Design the wet core of a bottle-top piston pump. Heights are above the bottle's rim, on the pump's axis; the outlet faces forward.

- Bottle: neck bore 30 mm. A ring with a 37.6 mm hole clamps you to the rim from height 2.3.
- Glass cylinder: 17 mm outside, foot at 42; O-ring 17 x 1.5. A jacket's foot lies at 49, held by an M24 x 1 nut reaching down to 43.
- Inlet valve: M12 x 1 from below, nose at 12.3.
- Outlet valve: M12 x 1 from the front at height 34, nose 7.2 forward.
- Return: 6.5 mm nozzle from the front at height 22.5; 5 mm tube from below, 10.5 forward.
- Vent cap: M8 x 1 from behind at height 30.
- Housing floor: 2 mm thick from 5.5, opening 34 mm, widened by a keyway 33.6 mm across and 19.4 mm fore and aft; the block holds it down and keeps it from turning.

The piston lands at 42 with 60 N; pressure reaches 4 bar. Liquids: 20% hydrochloric acid, ethanol. Steam at 121 °C. 20,000 a year.

Every passage meets acid or its vapour, and the shape is too branched to machine from bar at 20,000 a year, so the block is moulded in PFA. It parts through the passages, with side cores for the ports; the socket is then bored and the ports are tapped.

Solid PFA between rim and socket would be dear and would sink. Three plates, 2 to 2.5 mm thick, and a 2 mm web carry the shelf under the socket instead. The web's toes reach over the housing's floor and hold it down.

The socket is 0.09 mm tight on the glass. Because that fit opens in steam, a gland 1.2 mm wide squeezes the 1.5 mm O-ring by 20%. Each valve's nose seals on the drilled cone at the end of its port. Above the outlet only a 2 mm throat remains, about 24 µL, so little air can stay. The return tube is gripped on a 2 mm land, 0.15 mm tight, which a hand can push home.

The part in CadQuery (millimetres):

```python
"""Valve block."""

from math import radians, tan
import cadquery as cq

WALL = 2
TIGHT = 0.09
LIGHT = 0.15
FLANGE_D, FLANGE_H, FLANGE_SLOPE, HUB_D, DECK_LOW, DECK = 42, 2.3, 0.4, 37.2, 3, 5.5
VALVE_THREAD, VENT_THREAD, FINE_PITCH, RUN_OUT, PASSAGE = 12, 8, 1, 1.6, 3
INLET_FLOOR, OUTLET_H, OUTLET_FLOOR, OUTLET_FACE, PORT_FACE = 12, 34, 7.5, 16.5, 17.5
RETURN_H, RETURN_AT, RETURN_NOSE_D, RETURN_FLOOR = 22.5, 10.5, 6.5, 12.5
VENT_H = 30
VENT_AT = 9.5
VENT_FLOOR = 9.8
SOCKET_D, SOCKET_FLOOR, SOCKET_TOP, THROAT_D = 24, 42, 49, 2
SHELF_D = 33
PLATE_AT = 8.6
PLATE_HALF = 15.6
GLAND_W = 1.2
GLAND_H = 2
NECK_L = 2
RETURN_D = 5
RETURN_TOP = 11
FLOOR_HOLE = 34
GLASS_D = 17
SIDE = cq.Plane(origin=(0, 0, 0), xDir=(0, -1, 0), normal=(-1, 0, 0))  # sketches in (reach, height)


def upright(reach=0):
    """Sketch plane (radius, height) about an upright axis."""
    return cq.Plane(origin=(0, -reach, 0), xDir=(1, 0, 0), normal=(0, -1, 0))


def level(height=0):
    """Sketch plane (radius, reach) about a level axis; reach counts forward (-y) from the pump's axis."""
    return cq.Plane(origin=(0, 0, height), xDir=(1, 0, 0), normal=(0, 0, -1))


def sketch(plane, *corners):
    """A closed outline through corners (u, v)."""
    return cq.Workplane(plane).polyline(corners).close()


def spin(*corners, on=upright()):
    """Revolves a half section."""
    return sketch(on, *corners).revolve(360, (0, 0, 0), (0, 1, 0))


def rod(d, start, end, on=upright(), end_d=None):
    """A round boss or hole, drafted if it has an end diameter."""
    return spin((0, start), (d / 2, start), ((end_d or d) / 2, end), (0, end), on=on)


def port(d, mouth, floor, on=upright()):
    """A tapped port with a run-out and a drilled cone, on which a valve's nose seals."""
    way, core = (1 if floor > mouth else -1), (d - FINE_PITCH) / 2
    end = floor - way * RUN_OUT
    return spin((0, mouth), (d / 2, mouth), (d / 2, end), (core, end), (core, floor), (0, floor + way * core * tan(radians(31))), on=on)


outlet, back, vent, hub = level(OUTLET_H), level(RETURN_H), level(VENT_H), HUB_D / 2
shelf, toe, gland, socket = SHELF_D / 2, DECK + WALL + 0.3, GLASS_D / 2 + GLAND_W, (GLASS_D - TIGHT) / 2

# Flange, column, shelf and cylinder socket
body = spin(
    (0, DECK_LOW), (16.2, DECK_LOW), (16.5, 0), (FLANGE_D / 2, 0), (FLANGE_D / 2, FLANGE_H), (hub + 0.4, FLANGE_H + FLANGE_SLOPE),
    (hub, FLANGE_H + FLANGE_SLOPE), (hub, DECK - 0.2), (FLOOR_HOLE / 2, DECK), (8, DECK + 0.8), (8, INLET_FLOOR + 1.5), (4, INLET_FLOOR + 5),
    (4, SOCKET_FLOOR - 3.2), (shelf, SOCKET_FLOOR - 2.2), (shelf, SOCKET_FLOOR - 0.2), (SOCKET_D / 2, SOCKET_FLOOR), (SOCKET_D / 2, SOCKET_TOP), (0, SOCKET_TOP),
)

# Three plates and a web carry the shelf; the outer plates key the housing, and the web's toes hold its floor down
for reach, half in ((-PLATE_AT, PLATE_HALF), (0, shelf - 0.3), (PLATE_AT, PLATE_HALF)):
    corners = [(-half, -1), (0, -1.25), (half, -1), (half, 1), (0, 1.25), (-half, 1)]
    plate = sketch(level(DECK - 1), *[(x, reach + y) for x, y in corners]).extrude(-(SOCKET_FLOOR - DECK))
    body = body.union(plate)
edge = [(shelf, DECK - 1), (shelf, toe), (hub - 0.2, toe), (hub - 0.2, toe + WALL), (13, toe + 8), (13, SOCKET_FLOOR - 1)]
web = sketch(SIDE, *edge, *[(-reach, h) for reach, h in edge[::-1]]).extrude(WALL / 2, both=True)

body = (
    body.union(web)
    .union(spin((0, 2), (3, 2), (8, OUTLET_FLOOR - 1.5), (8, OUTLET_FACE), (0, OUTLET_FACE), on=outlet))
    .union(spin((0, DECK), (4.5, DECK), (4.5, RETURN_TOP + 1), (3.5, RETURN_TOP + 3), (3.5, RETURN_H), (0, RETURN_H), on=upright(RETURN_AT)))
    .union(spin((0, 6.5), (3, 7), (5.2, RETURN_AT), (5.2, PORT_FACE), (0, PORT_FACE), on=back))
    .union(rod(7, DECK, VENT_H, upright(-VENT_AT)))
    .union(spin((0, -3), (6, -7), (6, -PORT_FACE), (0, -PORT_FACE), on=vent))
)

# Inlet and outlet; above the outlet only a narrow throat is left, in which little air can stay
body = (
    body.cut(spin(
        (0, SOCKET_FLOOR), (socket, SOCKET_FLOOR), (socket, SOCKET_TOP - GLAND_H - 0.6), (socket + 0.2, SOCKET_TOP - GLAND_H), (gland, SOCKET_TOP - GLAND_H),
        (gland, SOCKET_TOP - 0.3), (gland + 0.2, SOCKET_TOP), (0, SOCKET_TOP),
    ))
    .cut(port(VALVE_THREAD, DECK_LOW, INLET_FLOOR))
    .cut(rod(PASSAGE + 1.1, INLET_FLOOR, OUTLET_H + 1, end_d=PASSAGE + 0.5))
    .cut(rod(THROAT_D, OUTLET_H, SOCKET_FLOOR, end_d=THROAT_D + 0.2))
    .cut(port(VALVE_THREAD, OUTLET_FACE, OUTLET_FLOOR, outlet))
    .cut(rod(PASSAGE, 0, OUTLET_FLOOR, outlet))
)

# Return; the socket grips its tube on a short land
body = (
    body.cut(spin(
        (0, DECK_LOW), (RETURN_D / 2 + 0.3, DECK_LOW), (RETURN_D / 2, RETURN_TOP - NECK_L - 1), ((RETURN_D - LIGHT) / 2, RETURN_TOP - NECK_L),
        ((RETURN_D - LIGHT) / 2, RETURN_TOP), (0, RETURN_TOP), on=upright(RETURN_AT),
    ))
    .cut(rod(PASSAGE, RETURN_TOP, RETURN_H, upright(RETURN_AT), PASSAGE - 0.2))
    .cut(rod(RETURN_NOSE_D - TIGHT, RETURN_FLOOR, PORT_FACE, back))
    .cut(rod(PASSAGE + 0.5, RETURN_AT - 1.8, RETURN_FLOOR, back))
)

# Vent
result = (
    body.cut(rod(PASSAGE + 0.4, DECK_LOW, VENT_H, upright(-VENT_AT), PASSAGE - 0.2))
    .cut(port(VENT_THREAD, -PORT_FACE, -VENT_FLOOR, vent))
)
```
